People steer a circular saw by watching a mark at the front of its base. That mark is your part.

Measure x forward from the base's front face and y from the blade's seat toward the motor. The kerf's middle lies at y −1 when the saw is square and at y 9.3 at 45 degrees, give or take a few tenths with the blade. The part lies on a flat foot, 2 mm above the sole, which runs from x 3 to x 11.5. At x 7.5, y 4 a threaded collar stands up from the foot, 5 mm across and 1.3 mm high, with an M3 screw and a 9 mm washer. Behind the foot an upright begins at x 2.

There is no load but knocks against timber. It should be adjustable to the blade in use. 100,000 a year, outdoors and in dust.

A flat blank is enough: 1.5 mm DC01, pierced and blanked in one tool, then painted. It is 0.2 mm thicker than the collar is high, so the washer clamps the plate and not the collar.

The plate runs from x 3 to x 15. Its front edge overhangs the foot by 3.5 mm, so the user sees the pencil line right at the edge. Two V notches, 3.6 mm wide and 2.1 mm deep to their rounded tips, sit at y −1 and y 9.3, one for each angle.

The hole is 5.8 mm across. Around the 5 mm collar that leaves 0.4 mm each way to set the notch to the kerf, and the 9 mm washer still covers it. The rear edge stays 1 mm from the upright.

The plate is 49 mm long, from y −21 to 28. Its outer corners are rounded, because they meet timber and hands.

The model, in CadQuery:

```python
"""Line guide. Here the base's front face is at x 110, and the sole at z 0."""

import cadquery as cq

SHEET_T = 2
FOOT_X = 125
GUIDE_SCREW = (117.5, 4)
NOTCHES = (-1, 9.3)  # the blade's line at 0 and 45 degrees

GUIDE_T = 1.5


def make_line_guide():
    guide = (
        cq.Workplane("XY", origin=(0, 0, SHEET_T))
        .moveTo((113 + FOOT_X) / 2, (-21 + 28) / 2)
        .rect(FOOT_X - 113, 28 + 21)
        .moveTo(*GUIDE_SCREW)
        .circle(2.9)  # leaves room to set the notch to the kerf
        .extrude(GUIDE_T)
        .edges("|Z and <X")
        .fillet(1)
        .edges("|Z and >X")
        .fillet(2)
    )
    for y in NOTCHES:
        notch = (
            cq.Workplane("XY", origin=(0, 0, SHEET_T))
            .polyline([(FOOT_X, y - 1.8), (FOOT_X - 2.4, y), (FOOT_X, y + 1.8)])
            .close()
            .extrude(GUIDE_T)
            .edges("|Z and <X")
            .fillet(0.5)
        )
        guide = guide.cut(notch)
    return guide


result = make_line_guide()
```
